The round side of a ladder rail wants a covering that feels good in the hand and suits a room of leather-topped desks. It also has to hide the plugged pivot holes in the wood.

The rail is a straight half round of 39 mm radius. With the outer end of its lower metal cap as datum, that cap's edge is at 52 mm and the upper cap's edge at 1,650 mm. Both caps stand at about 40.5 mm radius. The covering stops at the rail's flat face on both sides, because another rail closes against it.

At 984 mm, and 15° round from the front edge, a catch fitting with a 7 mm round foot must stand on the wood itself.

Dry rooms, daily handling, 200 a year.

Leather is what the room calls for, and it bends round a half cylinder without stretching, so the cover is cut flat and wrapped. At 1 mm thick it brings the rail to 40 mm radius, half a millimetre under the caps, which shield its cut ends from a sliding hand.

The blank is 1,598 mm long, from cap to cap, and π × 39.5 = 124 mm wide, so its long edges finish at the flat face and stay out of the closing joint. One piece without a seam hides all the plugs. Glue holds it to the wood, with nails along the edges, where hands would lift it.

The only opening is a 7.2 mm hole for the catch's foot. The foot then bears on wood, and the fitting can't work loose as leather packs down.

The model, in FreeCAD:

```python
"""Rail cover."""

import FreeCAD as App
import Part
from FreeCAD import Vector
from math import acos, cos, degrees, radians, sin

WIDTH = 318
POLE_R = 40
LEATHER = 1
WOOD_R = POLE_R - LEATHER
CLEAR = WIDTH - 2 * POLE_R
RUNGS = 5
RUNG_PITCH = 283
FIRST_RUNG = 284
CAP_TO_CAP = 2 * FIRST_RUNG + (RUNGS - 1) * RUNG_PITCH
PIVOT_X = 16  # behind the flat face
SPAN = CLEAR + 2 * PIVOT_X
FOLD = degrees(acos(2 * PIVOT_X / SPAN))
RISE = SPAN * sin(radians(FOLD))
CAP_H, HALF_CAP_H = 52, 50
BAND_Z = CAP_TO_CAP - HALF_CAP_H
CATCH_Z = (CAP_TO_CAP + RISE) / 2
CATCH_ANGLE = 15
COLLAR_D = 7
COVER_HOLE_D = COLLAR_D + 0.2


def on_round(angle, z, radius=POLE_R):
    """A place on the pole, at an angle from the front seam; its z axis points outward, its y axis up."""
    s, c = sin(radians(angle)), cos(radians(angle))
    rotation = App.Rotation(Vector(c, s, 0), Vector(0, 0, 1), Vector(s, -c, 0), "ZXY")
    return App.Placement(Vector(radius * s, -radius * c, z), rotation)


def half_round(radius, start, end, bore):
    outer = Part.Arc(Vector(0, -radius, start), Vector(radius, 0, start), Vector(0, radius, start))
    inner = Part.Arc(Vector(0, bore, start), Vector(bore, 0, start), Vector(0, -bore, start))
    wire = Part.Wire([
        outer.toShape(),
        Part.LineSegment(Vector(0, radius, start), Vector(0, bore, start)).toShape(),
        inner.toShape(),
        Part.LineSegment(Vector(0, -bore, start), Vector(0, -radius, start)).toShape(),
    ])
    return Part.Face(wire).extrude(Vector(0, 0, end - start))


catch_hole = Part.makeCylinder(COVER_HOLE_D / 2, 4 * LEATHER, Vector(0, 0, -2 * LEATHER))
catch_hole.Placement = on_round(CATCH_ANGLE, CATCH_Z)
cover = half_round(POLE_R, CAP_H, BAND_Z, WOOD_R).cut(catch_hole)

result = cover
Part.show(result)
```
